- Stops a switch from being closed while its door is open. The door's inner face, 148.5 mm in front of the switch shaft, pushes this part back; a spring moves it forward when the door opens.
- Datum: the shaft's axis. The shaft is 15.7 mm across here and passes through this part's plane.
- At OFF a 12 mm crank pin stands 34.6 behind and 42.7 below the axis. To close, it swings on a 55 mm radius, down and forward, to 25 in front and 49 below. With the door shut that path must be clear.
- A steel sheet 94 mm behind has slots 20.4 high at axis height and 5.6 high at 22 above, both 3.6 wide.
- The spring, 9 mm outside, bears on that sheet around the upper slot. It is 22 long with the door shut.
- Side room: 3.4 mm.
- A forced handle presses the pin down with 900 N.
- 600 a year.

With 3.4 mm of side room, only a flat plate fits: 3 mm S355, laser cut and zinc plated. One outline does every job.

A nose reaches forward to the door. A tail 20 mm high runs in the sheet's lower slot, and a peg 5 mm wide carries the spring and runs in the upper one. The shaft passes through a long hole, 16 mm high, whose end stops the slide after 16 mm of travel.

A finger 15 mm high lies behind the pin's path while the door is shut. With the door open it has moved under the pin, 1.4 mm below it, so the crank is stopped almost at once. The pin presses about 12 mm from the finger's root: 900 × 12 / (3 × 15² / 6) = 96 MPa. The limb above the finger is 22 mm wide and is loaded about as much. S355 leaves a wide margin, even against a hard pull on the handle.

CAD program (CadQuery, mm):

```python
"""Slide."""

from math import cos, radians, sin
import cadquery as cq

PLAY = 0.3
DOOR_T = 1.5
AXIS_Y = 150
CRANK_SWING = 66
PAN_Y = 94
PAN_T = 3
SLIDE_T = 3
JOURNAL_D = 16
PIN_D = 12
CRANK_R = 55
CRANK_ON = 153
CRANK_OFF = CRANK_ON + CRANK_SWING
SLIDE_TRAVEL, SLIDE_SEAT, SLIDE_PEG_Z = 16, 72, 22
PEG_W = 5


def polar(radius, angle):
    return -radius * sin(radians(angle)), radius * cos(radians(angle))


OFF_PIN_AT = polar(CRANK_R, CRANK_OFF)


def outline(points, radius):
    return cq.Workplane("YZ").polyline(points).close().extrude(SLIDE_T).edges("|X").fillet(radius)


def rect(x0, y0, x1, y1, radius):
    return outline([(x0, y0), (x1, y0), (x1, y1), (x0, y1)], radius)


nose, tail, z = DOOR_T - AXIS_Y, PAN_Y + PAN_T + SLIDE_TRAVEL + 3, SLIDE_PEG_Z
tip, ledge = OFF_PIN_AT[0] + 6, OFF_PIN_AT[1] - PIN_D / 2 - 1.4
slot_mid, slot_end = SLIDE_TRAVEL / 2 - 1, SLIDE_TRAVEL - PLAY / 2

slot = (
    cq.Workplane("YZ")
    .center(slot_mid, 0)
    .slot2D(2 * (slot_end - slot_mid) + JOURNAL_D, JOURNAL_D)
    .extrude(SLIDE_T)
)
slide = (
    outline([(-22, -22), (tip + 20, -22), (tip + 20, ledge), (tip, ledge), (tip, ledge - 15), (tip + 42, ledge - 15), (tip + 42, -10), (tail, -10),
             (tail, 10), (SLIDE_SEAT, 10), (SLIDE_SEAT, 30), (-10, 30), (-40, 42), (nose, 42), (nose, 26), (-55, 26), (-22, 4)], 2)
    .union(rect(SLIDE_SEAT - 5, z - PEG_W / 2, tail, z + PEG_W / 2, 1))
    .cut(slot)
)

result = slide
```
